This is the body of a pallet robot's fork. It lies under the pallet's boards, and two scissor lifts inside it stand on the floor.

Datum: x from the heel, y from the middle, z from the lift screws' axis, which is 54 above the floor when the fork is closed.
- Pallet opening: 100 high. The robot's own slot is 180 wide at the fork. At its mouth a plastic button stands 3 out of the inner wall, to keep the fork off it.
- The fork carries 500 kg through three cross boards, whose middles are at x = 72, 600 and 1,127.
- Fixed pivot blocks at x = 299 and 1,051 reach up to z = 31. Each has four M6 threads in its top, at y = ±12: x = 290 and 307 in the first, 1,043 and 1,060 in the second.
- Each scissor's sliding end has two rollers, 62 in diameter, at |y| = 54.5 to 64.5. They run at x = 406 to 561 and 789 to 944, and push up when the fork works. When it hangs, they must hold the scissors up.
- A separate nose closes the tip; 1,145 is available for both. It has two M4 threads under the channel's top, at x = 1,121 and y = ±12.
- 400 a year; dry indoor floors.

A downward-open channel gives the pallet a flat top and hides the scissors. It is 170 mm wide, 5 mm clear of the slot on each side and 2 mm clear of the button at the mouth, and its top is 90 mm above the floor.

The heel board overhangs the first pivot: 1,635 N × 0.227 m = 370 N m. With 5 mm sheet and sides 58 mm deep, the lower edges see about 41 MPa. S355 leaves reserve for a load heaped at one end.

Lips turn inward only along the rollers' travel, 190 mm at each scissor. They leave 1.2 mm under the rollers, so a roller never rubs on top and bottom at once. Elsewhere the underside stays open for the arms and wheels.

The sheet is laser-cut and bent with the lips first, since the closed sides would block the tool. Countersunk screws keep the top smooth. Length: 1,130 mm.

The part in FreeCAD (millimetres):

```python
"""Fork channel. The fork's top. Its lips, under the nut rollers, carry the scissors when their wheels are off the floor.

Here the heel is at x = 205, not 0; y and z are measured as in the brief.
"""

import FreeCAD as App
import Part
from FreeCAD import Vector

FORK_W = 170
FORK_T = 5
FORK_R = 10
FORK_X = (205, 1335)
NUT_ROLLER_D = 62
LIP_Y = 58
LIP_X = (100, 290)
LIP_PLAY = 1.2
ROOF = NUT_ROLLER_D / 2
PIVOT_X = (504, 1256)
BLOCK_SCREWS = [(x, y) for x in (-9, 8) for y in (-12, 12)]
NOSE_SCREWS = [(-9, -12), (-9, 12)]
CLEARANCE = {3: 3.4, 4: 4.5, 5: 5.5, 6: 6.6, 8: 9}


def box(x, y, z):
    """A box between the given (low, high) limits."""
    return Part.makeBox(x[1] - x[0], y[1] - y[0], z[1] - z[0], Vector(x[0], y[0], z[0]))


def rounded_box(x, y, z, radius):
    """A box with its four edges along x rounded."""
    solid = box(x, y, z)
    return solid.makeFillet(radius, [e for e in solid.Edges if e.BoundBox.XLength > 1])


def countersink(shape, points, m, depth):
    """Clearance holes for ISO 10642 screws."""
    down = Vector(0, 0, -1)
    head, hole = 1.12 * m, CLEARANCE[m] / 2
    for p in points:
        shape = shape.cut(Part.makeCylinder(hole, depth, Vector(*p), down))
        shape = shape.cut(Part.makeCone(head, hole, head - hole, Vector(*p), down))
    return shape


def block_screws():
    return [(pivot + way * x, y) for pivot, way in zip(PIVOT_X, (1, -1)) for x, y in BLOCK_SCREWS]


def lip_starts():
    return PIVOT_X[0] + LIP_X[0], PIVOT_X[1] - LIP_X[1]


half, top, lip = FORK_W / 2, ROOF + FORK_T, -ROOF - LIP_PLAY - FORK_T
hem = lip + FORK_T + FORK_R
past_ends = (FORK_X[0] - 1, FORK_X[1] + 1)

# A closed tube, opened below so that only the roof, the sides and the lips stay
channel = rounded_box(FORK_X, (-half, half), (lip, top), FORK_R + FORK_T)
channel = channel.cut(rounded_box(past_ends, (-half + FORK_T, half - FORK_T), (lip + FORK_T, top - FORK_T), FORK_R))
channel = channel.cut(box(past_ends, (-LIP_Y, LIP_Y), (lip - 1, hem)))

# No lips before, between and after the two pairs
lip_ends = [start + LIP_X[1] - LIP_X[0] for start in lip_starts()]
for gap in zip([past_ends[0]] + lip_ends, list(lip_starts()) + [past_ends[1]]):
    channel = channel.cut(box(gap, (-half - 1, half + 1), (lip - 1, hem)))

channel = countersink(channel, [(x, y, top) for x, y in block_screws()], 6, FORK_T)
channel = countersink(channel, [(FORK_X[1] + x, y, top) for x, y in NOSE_SCREWS], 4, FORK_T)

result = channel.removeSplitter()
Part.show(result)
```
